Needed 200,000 times a year, two to a toy, this crank turns a 3.5 mm steel shaft's rotation into the steps of a walking toy. Measured outward from the shaft's middle, the shaft ends at 15.3 mm and has a flat 0.5 mm deep and, under the crank, straight knurls 3.6 mm across; on one side of the toy a clutch spring bears on the crank's inner end and pushes it outward with about 5.5 N; the frame offers a 7.1 mm bearing hole from 11.3 to 14 mm and beyond it a well 13.4 mm wide. A link (16.85 to 18.85 mm) and a leg (19 to 22 mm), both with 6.2 mm holes, must run on an axis 3 mm off the shaft's, on the side away from the flat, and the leg may push across that axis with 40 N; the drive gives up to 65 mN m at 117 rpm, in grease.

Journal, disc and pin are one acetal moulding, because acetal slides well in the frame's bearing and in the leg's hole, which are ABS. The link is acetal too, and acetal wears faster on itself, so that joint depends on the grease.

The pin is 6 mm thick and ends at 22.2 mm, just past the leg, with a core hole for a screw that keeps both pieces on. The leg's push acts 3.8 mm from the pin's root: 152 N mm / 21 mm³ = 7.2 MPa. The disc is 12.6 mm across, just enough to carry the whole foot of a pin set 3 mm off centre.

The bore is 0.08 mm under the shaft's size and has the same flat, so the crank is pressed on and can go on only one way round. Its closed floor stops on the shaft's end, and the shaft's knurls bite into the bore and hold the crank on against the clutch spring. The journal is moulded at 6.92 mm, since it swells when it is pressed on and must still turn in the 7.1 mm hole.

The model, in FreeCAD:

```python
"""Crank disc. The pin stands on the side away from the shaft's flat; the shaft's end stops on the floor of the bore."""

import math

import FreeCAD as App
import Part
from FreeCAD import Vector

SHAFT_D = 3.5
SHAFT_FLAT = 0.5
SHAFT_LENGTH = 30.6
PRESS = 0.08
SWELL = 0.08  # the hubs are moulded this much under size where they run, and grow as they are pressed on
DISC_D, DISC_Y, DISC_HUB, DISC_HUB_Y = 12.6, (14.2, 16.7), 7, 11
THROW = 3
POST_D = 6
POST_END = 22.2
SCREW_D = 2.2
LEG_SCREW_LENGTH = 5


def edges_at(shape, z):
    return [e for e in shape.Edges if abs(e.CenterOfMass.z - z) < 1e-4]


def lead_in(d, z, way):
    """A chamfer at the mouth of a hole that runs from z toward way."""
    return Part.makeCone(d / 2 + 0.3, d / 2 - 0.1, 0.4, Vector(0, 0, z), Vector(0, 0, way))


def shaft_section(less=0):
    """The shaft's D, with its flat toward +x."""
    r = (SHAFT_D - less) / 2
    x = r - SHAFT_FLAT
    y = math.sqrt(r**2 - x**2)
    arc = Part.Arc(Vector(x, y, 0), Vector(-r, 0, 0), Vector(x, -y, 0)).toShape()
    flat = Part.LineSegment(Vector(x, -y, 0), Vector(x, y, 0)).toShape()
    return Part.Face(Part.Wire([arc, flat]))


disc = Part.makeCylinder(DISC_D / 2, DISC_Y[1] - DISC_Y[0], Vector(0, 0, DISC_Y[0]))

hub = Part.makeCylinder((DISC_HUB - SWELL) / 2, DISC_Y[0] - DISC_HUB_Y, Vector(0, 0, DISC_HUB_Y))
hub = hub.makeChamfer(0.3, edges_at(hub, DISC_HUB_Y))

post = Part.makeCylinder(POST_D / 2, POST_END - DISC_Y[1], Vector(THROW, 0, DISC_Y[1]))
post = post.makeChamfer(0.3, edges_at(post, POST_END))

disc = disc.fuse(hub).fuse(post).removeSplitter()

screw_hole = Part.makeCylinder(0.4 * SCREW_D, 10, Vector(THROW, 0, POST_END - LEG_SCREW_LENGTH - 0.6))
bore = shaft_section(PRESS).rotated(Vector(0, 0, 0), Vector(0, 0, 1), 180).extrude(Vector(0, 0, SHAFT_LENGTH / 2))
disc = disc.cut(screw_hole).cut(bore).cut(lead_in(SHAFT_D - 0.2, DISC_HUB_Y, 1))

result = disc.removeSplitter()
Part.show(result)
```
